One bracket design has to serve both the carriage and the counterweight of a belt lift, tying each to its run of a vertical toothed belt. That makes 300 a year.

Datum: the mounting plate's face at y = 0, x from the guide rail's middle, z from the plate's mid-height. The plate has M8 threads at x = 105, z = -54, 0 and 54, and ends at x = 120. The belt's smooth back lies at x = 70.3, its middle at y = 88. Toothed clamp plates, 60 mm along y and 64 mm high, press it outward against your part. Each has four M6 threads, 45 mm apart along y and 34 mm along z. The carriage uses two clamps, centred at z = ±34; the counterweight uses one at z = 0.

The net pull along the belt reaches 1,400 N and varies at every stroke. Fixed parts begin at y = 124.

An angle of 6 mm S235, laser-cut and bent once with an 8 mm inside radius, carries the belt. Its foot lies on the plate, and its leg stands with one face exactly at the belt's back, so the belt stays straight when clamped.

The pull acts 88 mm from the plate and makes 123 N m. The leg takes this edgewise and hardly notices. The foot is the weak place: between bend and screws it is twisted, with 3 × 123,000 / (140 × 6²) = 73 N/mm². That is why it is 140 mm high, which also covers both clamps with 4 mm to spare at each end.

The leg is 120 mm long, just past the clamps' edge at 118. Eight 6.6 mm holes in two columns, 34 mm apart in height, suit either arrangement: all eight for two clamps, the middle four for one. Three 9 mm holes fix the foot.

CAD program (CadQuery, mm):

```python
"""Belt bracket."""

import math
import cadquery as cq

CLEAR = {3: 3.4, 4: 4.5, 5: 5.5, 6: 6.6, 8: 9, 10: 11}
MAST = 100
MAST_Y = 146
SEAT_T = 8
BLOCK_H = 30
MAST_FRONT = MAST_Y - MAST / 2
RAIL_Y = MAST_FRONT - SEAT_T
TEETH = 54
BELT_PITCH = 8
BELT_T = 2.2
PITCH_LINE = 0.686
PITCH_R = TEETH * BELT_PITCH / (2 * math.pi)
TIP_R = round(PITCH_R - PITCH_LINE, 2)
BELT_BACK = TIP_R + BELT_T
ARM_T = 6
ARM_R = 8
BRACKET_H, BRACKET_L, BRACKET_TOE, BRACKET_SCREWS = 140, 120, 120, [(105, z) for z in (-54, 0, 54)]
CLAMP_HOLES = (45, 34)
PLATE_BACK = RAIL_Y - BLOCK_H

bracket = (
    cq.Workplane("XY")
    .polyline([
        (BELT_BACK, 0),
        (BRACKET_TOE, 0),
        (BRACKET_TOE, ARM_T),
        (BELT_BACK + ARM_T, ARM_T),
        (BELT_BACK + ARM_T, BRACKET_L),
        (BELT_BACK, BRACKET_L),
    ])
    .close()
    .extrude(BRACKET_H / 2, both=True)
    .edges("|Z")
    .edges("<X and <Y")
    .fillet(ARM_R + ARM_T)
    .edges("|Z")
    .edges(cq.selectors.NearestToPointSelector((BELT_BACK + ARM_T, ARM_T, 0)))
    .fillet(ARM_R)
)

screws = cq.Workplane("XZ").pushPoints(BRACKET_SCREWS).circle(CLEAR[8] / 2).extrude(-ARM_T)

# takes two clamps for the belt's ends, or one in the middle
clamps = (
    cq.Workplane("YZ", origin=(0, MAST_Y - PLATE_BACK, 0))
    .rarray(*CLAMP_HOLES, 2, 4)
    .circle(CLEAR[6] / 2)
    .extrude(BRACKET_TOE)
)

result = bracket.cut(screws).cut(clamps)
```
